A servo motor turns a robot on its fixed base through this pinion. Measured from the shoulder on the motor's shaft, the shaft is 35 mm thick and 73 long, with a 10 x 8 x 50 key centred at 39 and an M12 thread in its end. The wheel it drives has 75 teeth of module 2.5 and 20°, and lies at 89 to 114 mm on an axis 125 mm away.

The pinion runs in grease in a well 74 mm wide at the teeth and closed at 138 mm. Peak torque is 55 N m in both directions, at up to 3,330 rpm. It must go on and come off without a blow or press on the motor's bearings. We make 500 a year and can't grind teeth after hardening.

The 125 mm centres and the wheel's 75 teeth leave 25 teeth for the pinion. At peak the tooth force is 55 / 0.03125 = 1,760 N, about 85 MPa at the root over 25 mm of contact. Wear matters more than strength, so it is 16MnCr5, hobbed, case-hardened and tumbled. Without grinding it needs play, and each tooth is thinned by 0.1 mm.

The wheel lies beyond the shaft's end, so the pinion is a long sleeve: an 88 mm hub, 52 across, then 28 mm of teeth. That overlaps the wheel by 1 mm at one side and 2 at the other.

The bore is 35.02, ground, and slides over shaft and key. A washer on the outer end and a long M12 screw into the shaft clamp the hub against the shoulder. Over the keyway 5 mm of hub remains, and 7 mm under the teeth.

The part in CadQuery (millimetres):

```python
"""S pinion."""

import math
import cadquery as cq


def polar(radius, angle):
    return radius * math.cos(math.radians(angle)), radius * math.sin(math.radians(angle))


PRESS = 0.02
LEAD_IN = 0.8
KEY_WIDTH, KEY_HEIGHT, KEY_SHAFT, KEY_SEAT = 10, 8, 35, 5  # DIN 6885 A; seat: its depth in the shaft
KEY_ROOM = 0.3
BACKLASH = 0.04
MODULE, TEETH, WIDTH = 2.5, 25, 28
MOTOR_SHOULDER = 6
CENTRE_GEAR_Z = 335
S_MOTOR_Z = 455
S_PINION_Z = CENTRE_GEAR_Z - 2
HUB_D = 52
HUB = S_MOTOR_Z - MOTOR_SHOULDER - S_PINION_Z - WIDTH


def half_tooth(module, teeth, angle, thinned, radius):
    """Half the angle (radians) of an involute tooth at that radius."""
    pitch = module * teeth / 2

    def involute(r):
        a = math.acos(min(pitch * math.cos(math.radians(angle)) / r, 1))
        return math.tan(a) - a

    return (math.pi * module / 2 - thinned) / (2 * pitch) + involute(pitch) - involute(radius)


def flank(module, teeth, backlash):
    """Radius and half angle of a gear's tooth of 20 degrees, at its root and at three points of its involute."""
    pitch = module * teeth / 2
    base, root, tip = pitch * math.cos(math.radians(20)), pitch - 1.25 * module, pitch + module

    def half(r):
        return half_tooth(module, teeth, 20, backlash * module, r)

    start = max(base, root + 0.3 * module)
    return (root, half(start) + 0.12 * module / root), *((r, half(r)) for r in (start, (start + tip) / 2, tip))


def teeth_outline(workplane, rows, teeth):
    """So many teeth of that flank, the first one on +x."""
    step = 360 / teeth
    root, root_half = rows[0]
    tip = rows[3][0]
    outline = workplane.moveTo(*polar(root, math.degrees(root_half) - step))
    for k in range(teeth):
        rise, fall = ([polar(r, k * step + s * math.degrees(a)) for r, a in rows] for s in (-1, 1))
        outline = (
            outline.lineTo(*rise[0])
            .lineTo(*rise[1])
            .threePointArc(rise[2], rise[3])
            .threePointArc(polar(tip, k * step), fall[3])
            .threePointArc(fall[2], fall[1])
            .lineTo(*fall[0])
        )
    return outline.close()


length = HUB + WIDTH
bore = KEY_SHAFT + PRESS
keyway_top = KEY_SHAFT / 2 - KEY_SEAT + KEY_HEIGHT + KEY_ROOM

gear_bore = (
    cq.Workplane("XZ")
    .polyline([
        (0, 0),
        (bore / 2 + LEAD_IN, 0),
        (bore / 2, LEAD_IN),
        (bore / 2, length - LEAD_IN),
        (bore / 2 + LEAD_IN, length),
        (0, length),
    ])
    .close()
    .revolve(360, (0, 0), (0, 1))
)
keyway = cq.Workplane("XY").box(keyway_top, KEY_WIDTH + PRESS, length, centered=(False, True, False))

# A gear with its hub from z = 0 and its teeth beyond.
wheel = teeth_outline(cq.Workplane("XY", origin=(0, 0, HUB)), flank(MODULE, TEETH, BACKLASH), TEETH).extrude(WIDTH)
hub = cq.Workplane("XY").circle(HUB_D / 2).extrude(HUB)

result = wheel.union(hub).cut(gear_bore.union(keyway))
```
